This is the upper half of the open cage round a 30 g flying ball; people hold it while the core spins inside. Datum: ball centre, z up the spin axis.

- Lower half: meets at z = 0, 95 mm across. Its lip is 46.9 mm in outer radius and 0.8 high, with gaps at least 3.4 wide at the screws. Seven 1.4 mm tapping screws rise to z = 3.8 at radius 45.3, evenly spaced from bearing 282.1°.
- Axle end: 1.5 mm thick, top at z = 45.8, floating 0.3 up and down. It carries the cage in flight.
- Core: 40.1 mm radius near z = 0. Its head is flat at z = 42.5, with a central well 4.6 across down to 40.1; a button rises to 44.3 within radius 8.2 and a charging socket to 43.7 within 9.9.
- From above, a plug body of 10.6 x 7 (corners R1), centred 7.5 off the axis, and a child's fingertip must pass.

Air must flow through. It falls 1.5 m on any side. 300,000 a year.

Air, low weight and falls ask for a thin, tough lattice, so I mould it in PP, drawn along the axis. Fourteen columns of rungs, alternately six and five, stand between zigzag ribs. The ribs are 1 mm wide and the rungs 0.9 mm wide by at most 1.55 mm deep; the dome's outside trims their tops, which leaves the rungs nearest the pole 0.7 to 1 mm deep. All are drafted for that one direction of draw.

At the pole a 26 mm ring carries a 7.6 mm hub on three 2 mm spokes. That leaves 8.1 mm between hub and ring for plug and fingertip. A boss 3.4 mm across reaches down into the core's well to z = 40.7. Its 1.7 mm bore ends at 46.1, so it still holds 4.8 mm of the axle when the core sits low.

The band has a rebate with 0.1 mm of play round the lip. It stays solid for 3 mm at each screw, which fits the lip's gaps and sets the halves' angle. Seven bosses have 1.1 mm pilot holes, 5.5 mm deep, for the screws.

The part in build123d (millimetres):

```python
"""Upper cage."""

import math
from functools import cache
from build123d import *

BALL_R = 47.2
LATTICE_DEPTH = 1.4
BAND_R, BAND_TOP_R, BAND_H = 47.5, 47.25, 4.7
BAND_BORE_R, BAND_TOP_BORE_R = 46.45, 46.35
LIP_R, LIP_H, LIP_PLAY, LIP_BREAK = 46.9, 0.8, 0.1, 3  # half-lap between the bands; it breaks at the screws, which clocks the halves
COLUMNS = 14
FRONT = 270  # bearing of a six-rung column
COLUMN_ANGLE = 360 / COLUMNS
RUNGS = ((12, 23, 35, 47, 59, 70.5), (16, 29, 41, 53, 64.5))  # latitudes in the two kinds of column
RUNG_W, RUNG_H, RUNG_SKIRT, RUNG_DRAFT = 0.9, 1.55, 0.7, 3
RIB_W, RIB_DRAFT = 1.0, 1
ZIGZAG = ((0, -0.6), (13, -0.6), (17, -0.3), (24, -1.0), (30, 0.3), (36, -0.7), (42, 0.7), (48, -0.7), (54, 0.7), (59.5, -0.7), (65, 0.8), (71, -0.6), (77, -0.2))
SPOKE_W, SPOKE_BLEND = 2, 0.9
TOP_POLE = (13, 11.9, 3.8)  # radii of the ring, its bore and the hub; between two spokes a fingertip or a plug body of 10.6 x 7 passes
BOTTOM_POLE = (12.4, 11.2, 4.3)
TOP_SPOKES, TOP_SPOKE_AT = 3, 57
TOP_PIVOT_R, TOP_PIVOT_Z = 1.7, 40.7  # it reaches into the head and holds 4.8 of the axle; the plug's push takes 2.3 at most
CAGE_SCREW_R, CAGE_SCREW_OFF = 45.3, 12.1  # the screws stand on every other rib
CAGE_BOSS_R = 1.4
CAGE_BOSS_H = 19
CAGE_SCREW_GRIP = 1.2
DRAFT = 0.6
LEAD_IN = 0.3
SCREW_L = 5
PILOT_D = 1.1
TIP_ROOM = 0.7
CAGE_PILOT_Z = SCREW_L - CAGE_SCREW_GRIP + TIP_ROOM + 1
AXLE_TOP_D = 1.5
AXLE_TOP = 45.8
END_FLOAT = 0.6
PIVOT_PLAY = 0.2


def tan(degrees):
    return math.tan(math.radians(degrees))


def polar(r, degrees):
    return r * math.cos(math.radians(degrees)), r * math.sin(math.radians(degrees))


def turned(*outlines):
    """Outlines of (r, z) revolved about the axle."""
    with BuildPart() as body:
        for outline in outlines:
            with BuildSketch(Plane.XZ):
                with BuildLine():
                    Polyline(*outline, close=True)
                make_face()
            revolve(axis=Axis.Z)
    return body.part


def post(r, tip, root, draft=DRAFT):
    """A drafted boss or core pin: radius r at the height tip, growing toward root."""
    return turned([(0, tip), (r, tip), (r + abs(root - tip) * tan(draft), root), (0, root)])


def bore(d, mouth, end, seat=None, draft=DRAFT):
    """A hole with a lead-in at its mouth: parallel, or only over the length seat at its end and drafted from there."""
    way = math.copysign(1, end - mouth)
    wide = d / 2 + (abs(end - mouth) - seat) * tan(draft) if seat else d / 2
    knee = [(d / 2, end - way * seat)] if seat else []
    return turned([(0, mouth), (wide + LEAD_IN * 0.7, mouth), (wide, mouth + way * LEAD_IN), *knee, (d / 2, end), (0, end)])


def pilot(mouth, end):
    """The drafted hole that a tapping screw cuts its thread in."""
    return post(PILOT_D / 2 - abs(end - mouth) / 2 * tan(DRAFT), end, mouth)


def block(length, width, tip, root, draft=DRAFT):
    """A drafted rib or lug: length by width at the height tip, growing toward root."""
    grown = 2 * abs(root - tip) * tan(draft)
    with BuildPart() as body:
        with BuildSketch(Plane.XY.offset(root)):
            Rectangle(length + grown, width + grown)
        extrude(amount=abs(tip - root), dir=(0, 0, math.copysign(1, tip - root)), taper=draft)
    return body.part


def rung_corner(latitude):
    """Radius and height of a rung's outer lower edge."""
    r, z = polar(BALL_R, latitude)
    return r, z - RUNG_SKIRT


def cage_shell():
    """The unpierced dome with its band."""
    inner = BALL_R - LATTICE_DEPTH
    with BuildPart() as shell:
        with BuildSketch(Plane.XZ):
            with BuildLine():
                foot, knee = (math.sqrt(BALL_R**2 - BAND_H**2), BAND_H), polar(inner, RUNGS[0][0] + 2)
                Polyline(knee, (BAND_BORE_R - 0.25, 0), (BAND_R, 0), (BAND_TOP_R, BAND_H), foot)
                RadiusArc(foot, (0, BALL_R), -BALL_R)
                Line((0, BALL_R), (0, inner))
                RadiusArc((0, inner), knee, inner)
            make_face()
        revolve(axis=Axis.Z)
    return shell.part


def column(kind, rib_w=RIB_W):
    """The room between two zigzag ribs, centred on +x. It widens upward, which is the ribs' draft."""
    half, height = COLUMN_ANGLE / 2, BALL_R + 3
    with BuildPart() as room:
        for side, mode in ((1, Mode.ADD), (-1, Mode.INTERSECT)):
            along, across = Vector(polar(1, side * half)), Vector(polar(1, side * (half + 90)))
            corners = []
            for latitude, step in ZIGZAG:
                r, z = polar(BALL_R, latitude)
                corners.append(along * (r + 2 * (latitude == 0)) + across * (step * (-1) ** kind - rib_w / 2 - (z + 1) * tan(RIB_DRAFT)))
            reach, near, far = BALL_R + 6 + side, BOTTOM_POLE[1] - 3 + side / 2, -side * 15
            with BuildSketch(Plane.XY.offset(-1)):
                with BuildLine():
                    Polyline(*corners, (near, corners[-1].Y), (near, far), (reach, far), (reach, corners[0].Y), close=True)
                make_face()
            extrude(amount=height, dir=across * tan(RIB_DRAFT) + Vector(0, 0, 1), mode=mode)
    return room.part


def column_places(kind):
    return PolarLocations(0, COLUMNS // 2, FRONT + kind * COLUMN_ANGLE)


def cage_screw_places(hand):
    return PolarLocations(CAGE_SCREW_R, COLUMNS // 2, FRONT + hand * CAGE_SCREW_OFF)


def windows(kind, hand, boss_r, ring_r):
    """The windows of one column: its room, less band, rungs, pole ring and the screw boss at its side."""
    lean = RUNG_H * tan(RUNG_DRAFT)
    rungs = [[(r, z), (r - lean, z + RUNG_H), (r - RUNG_W + lean, z + RUNG_H), (r - RUNG_W, z)] for r, z in map(rung_corner, RUNGS[kind])]
    band = [(BAND_BORE_R + 0.02, -2), (BALL_R + 10, -2), (BALL_R + 10, BAND_H), (BAND_TOP_BORE_R, BAND_H)]
    with BuildPart() as cutter:
        add(column(kind))
        add(turned(band, *rungs), rotation=(0, 0, 180), mode=Mode.SUBTRACT)
        add(post(ring_r, BALL_R + 3, -2, 0), rotation=(0, 0, 180), mode=Mode.SUBTRACT)
        with Locations(polar(CAGE_SCREW_R, hand * (CAGE_SCREW_OFF - kind * COLUMN_ANGLE))):
            add(post(boss_r + CAGE_BOSS_H * tan(DRAFT), CAGE_BOSS_H + 2, -2), mode=Mode.SUBTRACT)
    return cutter.part


def cage_half(hand, boss_r, pole, spokes, spoke_at):
    """What both halves share: lattice, screw bosses and spoked pole."""
    ring_r, ring_bore_r, hub_r = pole
    with BuildPart() as inside:
        add(post(boss_r, 0, CAGE_BOSS_H).moved(Location((CAGE_SCREW_R, 0, 0))))
        Sphere(BALL_R - LATTICE_DEPTH / 2, rotation=(0, 0, 180), mode=Mode.INTERSECT)
    with BuildPart() as half:
        add(cage_shell(), rotation=(0, 0, FRONT))
        for kind in (0, 1):
            cutter = windows(kind, hand, boss_r, ring_r)
            with column_places(kind):
                add(cutter, mode=Mode.SUBTRACT)
        with BuildSketch(Plane.XY.offset(BALL_R - 4)) as gaps:
            Circle(ring_bore_r)
            Circle(hub_r, mode=Mode.SUBTRACT)
            with PolarLocations(ring_r / 2 + 1, spokes, spoke_at):
                Rectangle(ring_r, SPOKE_W, mode=Mode.SUBTRACT)
            fillet([corner for corner in gaps.vertices() if corner.Y], SPOKE_BLEND)
        extrude(amount=5, mode=Mode.SUBTRACT)
        with PolarLocations(0, COLUMNS // 2, FRONT + hand * CAGE_SCREW_OFF):
            add(inside.part)
    return half.part


def pivot_boss(r, mouth):
    return post(r, mouth, BALL_R - LATTICE_DEPTH / 2, 2)


def pivot_socket(axle_d, mouth, axle_end):
    return bore(axle_d + PIVOT_PLAY, mouth, axle_end + END_FLOAT / 2, 1.5)


@cache
def make_upper_cage():
    rebate_r, rebate_h, inner = LIP_R + LIP_PLAY, LIP_H + 2 * LIP_PLAY, BAND_BORE_R - 1
    with BuildPart() as rebate:
        add(turned([(inner - 0.1, -1), (rebate_r + 0.1, -1), (rebate_r, rebate_h), (inner + 0.1, rebate_h)]))
        with cage_screw_places(1):
            add(block(6, LIP_BREAK, -1, rebate_h, 3), mode=Mode.SUBTRACT)
    with BuildPart() as cage:
        add(cage_half(1, CAGE_BOSS_R, TOP_POLE, TOP_SPOKES, TOP_SPOKE_AT))
        add(pivot_boss(TOP_PIVOT_R, TOP_PIVOT_Z))
        add(pivot_socket(AXLE_TOP_D, TOP_PIVOT_Z, AXLE_TOP), mode=Mode.SUBTRACT)
        add(rebate.part, mode=Mode.SUBTRACT)
        with cage_screw_places(1):
            add(pilot(0, CAGE_PILOT_Z), mode=Mode.SUBTRACT)
    return cage.part


result = make_upper_cage()
```
